Design the housing that tilts 120° each way in a robot's wrist and carries the tool shaft. It works in a slot 96 mm wide. A drive wheel joins one side and a support trunnion the other, each with a spigot for an 82 mm bore on the tilt axis; the wheel brings up to 560 N m through screws and four 6 mm dowels on a 94 mm circle. The tool shaft crosses the tilt axis at right angles in two 45 × 75 × 16 mm bearings, the inner one starting 43.8 mm from the tilt axis, with a 75 mm seal ahead of them; the tool flange needs the housing to end at 110 mm. Two bevel gears inside sweep a ball 103 mm across, and each is 78 mm wide and must go in from the side. Two 3 mm marks, 4 mm behind its front end, show the zeros: one on the drive side lines up with the fork's, one on top with the tool flange's. It is filled with oil; 600 a year.

Bevel gears that sweep a ball suggest a ball-shaped hollow, and 108 mm across clears them by 2.5 mm. A sphere also leaves metal where it is wanted: 36 mm from the middle, at the bottom of the side threads, it has drawn in to a radius of 40 mm, while the threads begin at 44.5 mm.

Ductile iron, sand cast round a core with three prints, suits this shape, since the three openings are needed anyway. The hollow alone, which ends 40 mm from the middle, would leave the casting shut: 6 mm of iron would cover it at each side and the nose would be solid, with nothing to hold the core. So the prints run right out, 72 mm across at the sides and 60 mm through the nose. The bores then clean them up, and take 5 mm off the wall at the sides and 7.5 mm in the nose. The body is 92 mm wide, 2 mm clear of the slot on each side. The 82 mm side bores centre the wheel and trunnion, and let the 78 mm gears in.

Ten M5 threads and four dowel holes take the drive side, six M5 the other. The dowels alone can carry the torque: 560 / (4 × 0.047) = 3 kN each, or 105 MPa in shear. The nose is 90 mm across, which leaves 7.5 mm round the bearings and 6 mm under the circlip groove.

The model, in CadQuery:

```python
"""Tilt housing."""

import math
import cadquery as cq

X, Y, Z = cq.Vector(1, 0, 0), cq.Vector(0, 1, 0), cq.Vector(0, 0, 1)
LEAD_IN = 0.5
RING_FIT = 0.01
MARK_D = 3
BEARING_OUTSIDE, BEARING_WIDTH = 75, 16  # angular ball bearing 7009
CLIP_OUTSIDE, CLIP_WIDTH = 78, 2.5  # circlip DIN 472 for bore 75
TILT_HALF = 46
TILT_R = 62
TILT_NOSE_R = 45
TILT_NOSE = 110
MITRE_SHOULDER = 43.8  # from the cone's apex
TILT_BORE = 82
TILT_BOLT_R = 47
FRONT_SEAT = 82
TILT_SCREW_ANGLES = (30, 60, 90, 120, 150)


def housed(outside):
    """The bore that holds a bearing's outer ring, ISO 286 N7."""
    return outside - (2 if outside <= 100 else 4) * RING_FIT


def polar(r, angle):
    return r * math.cos(math.radians(angle)), r * math.sin(math.radians(angle))


def circle_of(r, count, start=0):
    return [polar(r, start + 360 * k / count) for k in range(count)]


def at_y(y, spots=((0, 0),)):
    return [(x, y, z) for x, z in spots]


def bores(profile, points, way):
    """Turns the profile (radius, height) about its axis and sets it at each point; way: out of the metal."""
    bore = cq.Workplane("XZ").polyline(profile).close().revolve(360, (0, 0, 0), (0, 1, 0)).val()
    return cq.Compound.makeCompound([bore.moved(cq.Plane(origin=p, normal=way).location) for p in points])


def drill_tip(d, depth):
    return [(d / 2, -depth), (0, -depth - d / 2 * math.tan(math.radians(20)))]


def seat(d, depth):
    r = d / 2
    return [(0, 0), (r + LEAD_IN, 0), (r, -LEAD_IN), (r, -depth), (0, -depth)]


def tapped(d, depth, pitch):
    r = d / 2
    pilot = round(d - pitch + 0.01, 1)
    return [(0, 0), (r, 0), (r, -depth), (pilot / 2, -depth), *drill_tip(pilot, depth + 2 * pitch)]


def reamed(d, depth, drilled_past=1):
    r, pilot = d / 2, d - 0.15
    return [(0, 0), (r + LEAD_IN, 0), (r, -LEAD_IN), (r, -depth), (pilot / 2, -depth),
            *drill_tip(pilot, depth + drilled_past)]


TILT_SPOTS = {1: [polar(TILT_BOLT_R, side * a) for side in (1, -1) for a in TILT_SCREW_ANGLES], -1: circle_of(TILT_BOLT_R, 6, 30)}
TILT_DOWELS = circle_of(TILT_BOLT_R, 4, 45)  # they alone carry the 560 N m of axis 5 at 105 MPa in shear and 55 MPa on the iron
FLANGE_CLIP_AT = FRONT_SEAT + BEARING_WIDTH

# Casting: a drum with 2 degrees of draft each way, the nose, and the round room inside
end_r = TILT_R - TILT_HALF * math.tan(math.radians(2))
piece = (
    cq.Workplane("XY")
    .polyline([(0, -TILT_HALF), (end_r, -TILT_HALF), (TILT_R, 0), (end_r, TILT_HALF), (0, TILT_HALF)])
    .close()
    .revolve(360, (0, 0, 0), (0, 1, 0))
    .union(cq.Workplane("YZ").circle(TILT_NOSE_R).extrude(TILT_NOSE))
    .cut(cq.Workplane("XZ").sphere(54))
)

# Side bores with their screws and dowels
for s in (1, -1):
    piece = piece.cut(bores(seat(TILT_BORE, 16), at_y(s * TILT_HALF), Y * s))
    piece = piece.cut(bores(tapped(5, 10, 0.8), at_y(s * TILT_HALF, TILT_SPOTS[s]), Y * s))
piece = piece.cut(bores(reamed(6, 10), at_y(TILT_HALF, TILT_DOWELS), Y))

# Front bore: relief, bearing seat and circlip groove
seat_r = housed(BEARING_OUTSIDE) / 2
front_bore = (
    cq.Workplane("XY")
    .polyline([
        (TILT_NOSE - 72, 0),
        (TILT_NOSE - 72, 68 / 2),
        (MITRE_SHOULDER, 68 / 2),
        (MITRE_SHOULDER, seat_r),
        (FLANGE_CLIP_AT, seat_r),
        (FLANGE_CLIP_AT, CLIP_OUTSIDE / 2),
        (FLANGE_CLIP_AT + CLIP_WIDTH, CLIP_OUTSIDE / 2),
        (FLANGE_CLIP_AT + CLIP_WIDTH, seat_r),
        (TILT_NOSE - LEAD_IN, seat_r),
        (TILT_NOSE, seat_r + LEAD_IN),
        (TILT_NOSE, 0),
    ])
    .close()
    .revolve(360, (0, 0, 0), (1, 0, 0))
)
piece = piece.cut(front_bore)

# Marks on the nose
mark = [(0, 0), (MARK_D / 2, 0), *drill_tip(MARK_D, 1)]
piece = piece.cut(bores(mark, [(TILT_NOSE - 4, TILT_NOSE_R, 0)], Y))
piece = piece.cut(bores(mark, [(TILT_NOSE - 4, 0, TILT_NOSE_R)], Z))

result = piece
```
